The foot joins a small robot arm to a deck and houses the arm's controller. The origin is on the arm's axis at the deck's surface.
- Deck: six M6 threads on a 160 mm circle, the first at 0° (+x), in a plate under the 5 mm deck.
- First joint: its flange is 89 mm across and 6 mm thick, and its face lies at z = 93. It has six M4 threads on an 80 mm circle, the first at 30°, and a 4 mm dowel on that circle at 0°. Above z = 100 a 105 mm ring turns.
- Connector panel: 102 × 68 × 1.5 mm, its outer face at x = −64 and its lower edge at z = 8. Two 2.9 mm tapping screws hold it at y = ±46, z = 71.5. It slides in from −x with a tray that reaches x = 26.
- Cables rise through the middle.
- Load: 52 N m of tilting when the arm brakes hard.
- 100 a year, indoors.

A hollow shell suits this job, since the controller needs the room inside. It widens from the joint to 184 mm at the deck. Spread over six screws, 52 N m pulls with 4 × 52 / (6 × 0.08) = 433 N on the most loaded M4 and 217 N on the most loaded M6.

I mould it in glass-filled polyamide with 3 mm walls. One tool forms the bosses, ribs and seats together, though at 100 a year it only just makes sense. Bosses, ribs and deep holes have about 0.6° of draft, and a slide forms the panel's opening.

The joint's flange sinks into a 6 mm recess. The M4 holes are sized for pressed-in steel sleeves, so the plastic doesn't creep under those screws. Five ribs lead the load from this seat down the flank. Five of the M6 heads sit in deep pockets; the sixth lies open in front of the panel, and must be a button head, 3.3 mm high, so that the tray passes over it at z = 8. All six bear on 4 mm of bare plastic. They will lose some preload, so those screws need a locking patch.

CAD program (CadQuery, mm):

```python
"""Foot."""

import math
import cadquery as cq

M4, M6 = 4, 6
CLEAR = {M4: 4.5, M6: 6.6}  # ISO 273
COUNTERBORE = {M4: 9, M6: 12}
LIMITER_D = {M4: 6.5}  # steel sleeves that carry a screw's preload through plastic
TAPPING_L = 9.5
TAPPING_PILOT = 2.3
DOWEL_D = 4
DOWEL_L = 10
PLASTIC_PRESS = 0.08
BOND = 0.05
SLIP = 0.2
BIG_R = 52.5
DRAFT = math.tan(math.radians(0.6))
LIP_R = 44.5
LIP_T = 6
OUTER_BOLT_R = 40
RIB_T = 2.4
GRIP = 9
BOSS_D = 13
DOWEL_BOSS_D = 8
BOSS_TIE = 20
PILOT_H = 1.8
FOOT_ROWS = [(92, 3), (86, 10), (74.5, 25), (63.5, 45), (56.8, 65), (53.2, 85), (52.3, 99)]  # radius, z
FOOT_H, FOOT_WALL, FOOT_BOLT_R, FOOT_BOLTS, FOOT_GRIP = 99, 3, 80, 6, 4
PANEL_X, PANEL_W, PANEL_H, PANEL_Z, PANEL_T = -64, 102, 68, 8, 1.5
PANEL_ROUND, PANEL_BLEND, FOOT_ROUND = 2.5, 4, 1  # on the front of the panel's boss, at its root, and on the foot's upper edge
PANEL_SCREWS = [(46, 71.5), (-46, 71.5)]  # y, z
BASE = cq.Plane.named("XY")


def polar(r, angle):
    return r * math.cos(math.radians(angle)), r * math.sin(math.radians(angle))


def circle(r, count, start=0):
    return [polar(r, start + 360 * k / count) for k in range(count)]


def rods(d, z0, z1, spots=((0, 0),), frame=BASE):
    """Cylinders from z0 to z1 at the spots of a frame."""
    return cq.Compound.makeCompound(
        [cq.Solid.makeCylinder(d / 2, z1 - z0, frame.toWorldCoords((x, y, z0)), frame.zDir) for x, y in spots]
    )


def drafted(d, z0, z1, spots=((0, 0),), frame=BASE):
    """Moulded holes, d across at z0, that widen toward z1."""
    length = abs(z1 - z0)
    direction = frame.zDir * (1 if z1 > z0 else -1)
    return cq.Compound.makeCompound(
        [
            cq.Solid.makeCone(d / 2, d / 2 + DRAFT * length, length, frame.toWorldCoords((x, y, z0)), direction)
            for x, y in spots
        ]
    )


def mirrored(half):
    """A symmetric outline from its right half."""
    return [*half, *[(-x, y) for x, y in half[::-1]]]


def arched(half, r):
    """A symmetric outline with its upper corners rounded."""
    points = mirrored(half)
    return cq.Sketch().polygon([*points, points[0]]).vertices(">Y").fillet(r).reset()


def flowing(rows, wall=0.0):
    """A round shell whose flank is a curve through the rows; with a wall, the room inside it."""
    near = [(rows[max(k - 1, 0)], rows[min(k + 1, len(rows) - 1)]) for k in range(len(rows))]
    flank = [(r - wall * math.hypot(1, (b[0] - a[0]) / (b[1] - a[1])), z) for (r, z), (a, b) in zip(rows, near)]
    return (
        cq.Workplane("XZ")
        .moveTo(0, flank[0][1])
        .lineTo(*flank[0])
        .spline(flank[1:], includeCurrent=True)
        .lineTo(0, flank[-1][1])
        .close()
        .revolve(360, (0, 0, 0), (0, 1, 0))
    )


OUTER_SPOTS = circle(OUTER_BOLT_R, 6, 30)
LIP_DOWEL_SPOT = (-OUTER_BOLT_R, 0)  # in the seat's frame, which is turned over: at +x on the foot


def moulded_bosses(z, spots, d, height):
    """Round, drafted bosses to leave standing in a room; a rib ties each to the wall."""
    bosses = cq.Workplane(obj=drafted(d, z - 2, z + height, spots))
    for x, y in spots:
        tie = (
            cq.Workplane("XY", origin=(math.hypot(x, y) + BOSS_TIE / 2, 0, z - 2))
            .rect(BOSS_TIE, RIB_T)
            .extrude(height + 2, taper=-0.6)
            .rotate((0, 0, 0), (0, 0, 1), math.degrees(math.atan2(y, x)))
        )
        bosses = bosses.union(tie)
    return bosses


FOOT_SEAT = cq.Plane(origin=(0, 0, FOOT_H - LIP_T), xDir=(-1, 0, 0), normal=(0, 0, -1))
FOOT_SPOTS = circle(FOOT_BOLT_R, FOOT_BOLTS)
PANEL_FACE = cq.Plane.named("YZ", (PANEL_X, 0, 0))


def panel_boss(wall):
    """The flat boss that carries the connector panel."""
    top = PANEL_Z + PANEL_H + 4.5 - wall
    front, back = PANEL_W / 2 + 5 - wall, PANEL_W / 2 - 3 - wall
    x0, x1 = PANEL_X - 2, -18
    return (
        cq.Workplane("YZ", origin=(x0, 0, 0))
        .placeSketch(
            arched([(front, 1), (front - 1, top)], 7 - wall),
            arched([(back, 1), (back - 1, top + 3)], 7 - wall).moved(cq.Location((0, 0, x1 - x0))),
        )
        .loft()
    )


def panel_front(wall, bottom):
    """All that lies in front of the panel's face."""
    return (
        cq.Workplane("XZ")
        .polyline([(-100, bottom), (PANEL_X + wall - 1, bottom), (PANEL_X + wall + 0.2, FOOT_H), (-100, FOOT_H)])
        .close()
        .extrude(100, both=True)
    )


def panel_opening(reach):
    """The panel's recess, the window behind it and the two screw holes, from so far outside."""
    half, top = PANEL_W / 2, PANEL_Z + PANEL_H
    recess = (
        cq.Workplane("YZ", origin=(PANEL_X - reach, 0, 0))
        .placeSketch(arched([(half + 0.3, PANEL_Z - 0.2), (half + 0.3, top + 0.3)], 4))
        .extrude(reach + PANEL_T)
    )
    window = (
        cq.Workplane(PANEL_FACE)
        .polyline(mirrored([(half - 2.5, PANEL_Z - 0.2), (half - 2.5, 66), (half - 9, 66), (half - 9, top - 1.5)]))
        .close()
        .extrude(FOOT_WALL + 1.5)
    )
    return recess.union(window).union(drafted(TAPPING_PILOT, TAPPING_L + 1, 0, PANEL_SCREWS, PANEL_FACE))


rim, seat = FOOT_ROWS[0], FOOT_H - LIP_T

rib = (
    cq.Workplane("XZ")
    .polyline([(30, FOOT_H), (30, seat - GRIP), (46, 62), (68, 20), (100, 20), (100, FOOT_H)])
    .close()
    .extrude(2, both=True)
    .intersect(cq.Workplane("YZ").polyline(mirrored([(0.7, 19), (1.5, FOOT_H)])).close().extrude(100))
)

groove = (
    cq.Workplane("XZ")
    .polyline([
        (LIP_R + 2.4, seat - FOOT_WALL - 1),
        (BIG_R - 2.9, seat - FOOT_WALL - 1),
        (BIG_R - 3.3, FOOT_H - FOOT_WALL),
        (LIP_R + 2.8, FOOT_H - FOOT_WALL),
    ])
    .close()
    .revolve(360, (0, 0, 0), (0, 1, 0))
)
room = (
    flowing([(rim[0] + 2.5, -1), *FOOT_ROWS[1:]], FOOT_WALL)
    .union(panel_boss(FOOT_WALL))
    .cut(panel_front(FOOT_WALL + 1, -2))
    .cut(rods(2 * BIG_R + 10, seat - FOOT_WALL, FOOT_H + 1))
    .union(groove)
    .cut(moulded_bosses(0, FOOT_SPOTS, COUNTERBORE[M6] + 2 * RIB_T, 40))
)
for spots, d in ((OUTER_SPOTS, BOSS_D - 1.5), ([(OUTER_BOLT_R, 0)], DOWEL_BOSS_D + 1)):
    room = room.cut(moulded_bosses(seat - GRIP + 2, spots, d, GRIP + LIP_T))
for angle in (0, 60, 120, 240, 300):
    room = room.cut(rib.rotate((0, 0, 0), (0, 0, 1), angle))
screw_pad = cq.Sketch().rect(13, 5.2).vertices().fillet(1.5).reset()
for y, z in PANEL_SCREWS:
    room = room.cut(
        cq.Workplane("XY", origin=(PANEL_X + 6, y, z - 3)).placeSketch(screw_pad).extrude(12, taper=-0.8)
    )

boss = panel_boss(0).cut(panel_front(0, 0))
boss = boss.faces("<X").edges().filter(lambda edge: edge.Center().z > PANEL_Z).fillet(PANEL_ROUND)

foot = (
    flowing(FOOT_ROWS)
    .faces(">Z")
    .edges()
    .fillet(FOOT_ROUND)
    .union(rods(2 * rim[0], 0, rim[1]))
    .cut(panel_front(0, FOOT_GRIP))
)
old_edges = cq.Compound.makeCompound([*foot.edges().vals(), *boss.edges().vals()])


def at_root(edge):
    """Whether the edge is one where the panel's boss meets the foot, above the panel's middle."""
    middle = edge.positionAt(0.5)
    return middle.z > PANEL_H / 2 and cq.Vertex.makeVertex(*middle.toTuple()).distance(old_edges) > 0.001


foot = foot.union(boss)
foot = foot.edges().filter(at_root).fillet(PANEL_BLEND)
foot = (
    foot.cut(room)
    .cut(panel_opening(2))
    # the screws that hold the foot down
    .cut(drafted(CLEAR[M6], FOOT_GRIP, -PILOT_H, FOOT_SPOTS))
    .cut(drafted(COUNTERBORE[M6], FOOT_GRIP, 45, FOOT_SPOTS))
    # the recess that takes a large joint's output flange
    .cut(drafted(2 * LIP_R + SLIP, 0, -LIP_T - 1, frame=FOOT_SEAT))
    # straight where the dowel sits; beyond that it only cores out the boss
    .cut(rods(DOWEL_D + BOND, 0, DOWEL_L / 2 + 1, [LIP_DOWEL_SPOT], FOOT_SEAT))
    .cut(drafted(DOWEL_D - 0.5, 7, 0, [LIP_DOWEL_SPOT], FOOT_SEAT))
    .cut(drafted(56, 0, FOOT_WALL + 1, frame=FOOT_SEAT))
    .cut(rods(LIMITER_D[M4] - PLASTIC_PRESS, 0, GRIP, OUTER_SPOTS, FOOT_SEAT))
)

result = foot
```
